A slide finds its zero when a thin blade interrupts a slotted optical switch. Design the blade. Datum: mid-length of the belt clamp that carries it, at the height of the rail seats; y toward the switch, z up.

- Clamp face: flat, M3 threads 4 mm deep at (0, −2) and (0, 6). The face lies 0.5 mm beside the middle of the switch's slot. The clamp's flat underside is at z −6.5.
- Switch slot: 5 mm wide, open above, floor at z −9, cheeks up to z 4 and 6.4 mm long in y. Two M3 button screws hold the switch, in line with the slot and 8.5 mm to either side of its middle in y; their heads reach z −7.35.
- Trip point: the beam is cut when the switch's middle is 35 mm from the datum. The slide can run 4 mm further.
- The blade must cover the slot at least from z −5 to 2.
- Nothing may touch the switch at 500 mm/s.
- Flux smoke; no load but its own inertia.
- Each machine has four such axes: 1,200 a year.

A blade that carries no load can be flat sheet. Laser-cut 304 stainless, 1 mm thick and tumbled, needs no coating that flux could lift.

With the clamp face 0.5 mm off the slot's middle, a 1 mm sheet runs exactly central and has 2 mm of air on each side. Its leading edge is at y 35, so it cuts the beam at the trip point and goes 4 mm deeper at the end of the overrun.

The arm runs from z −6 to 3. That covers the height asked for and stays 3 mm off the slot's floor and 1.35 mm over the head of the switch's near screw. Behind y 8 the sheet rises to z 10 to take in the upper screw.

Two 3.4 mm holes, 8 mm apart, keep the arm from swinging round a single screw. Their play of 0.4 mm still lets its tip droop by 0.4 / 8 × 35 = 1.75 mm, onto the head of the switch's screw. So the clamp must stand on a flat plate, with a 0.5 mm strip under the arm, while the flag's screws are tightened. All corners are rounded 1 mm. Since the sheet is the same from both faces, it serves axes that have their switch at either end.

CAD program (FreeCAD, mm):

```python
"""Home flag. Drawn in the axis's y and z"""

import FreeCAD as App
import Part
from FreeCAD import Vector

CLEAR = {2: 2.4, 3: 3.4, 4: 4.5, 5: 5.5, 6: 6.6, 8: 9}
FLAG_T, FLAG_REACH, FLAG_SCREWS = 1, 35, [(0, -2), (0, 6)]


outline = [(-5, -6), (FLAG_REACH, -6), (FLAG_REACH, 3), (8, 3), (5, 10), (-5, 10)]
face = Part.Face(Part.makePolygon([Vector(x, y, 0) for x, y in [*outline, outline[0]]]))
flag = face.extrude(Vector(0, 0, FLAG_T))

corners = [e for e in flag.Edges if e.BoundBox.ZLength > FLAG_T / 2]
flag = flag.makeFillet(1, corners)

for x, y in FLAG_SCREWS:
    flag = flag.cut(Part.makeCylinder(CLEAR[3] / 2, FLAG_T + 2, Vector(x, y, -1)))

result = flag
Part.show(result)
```
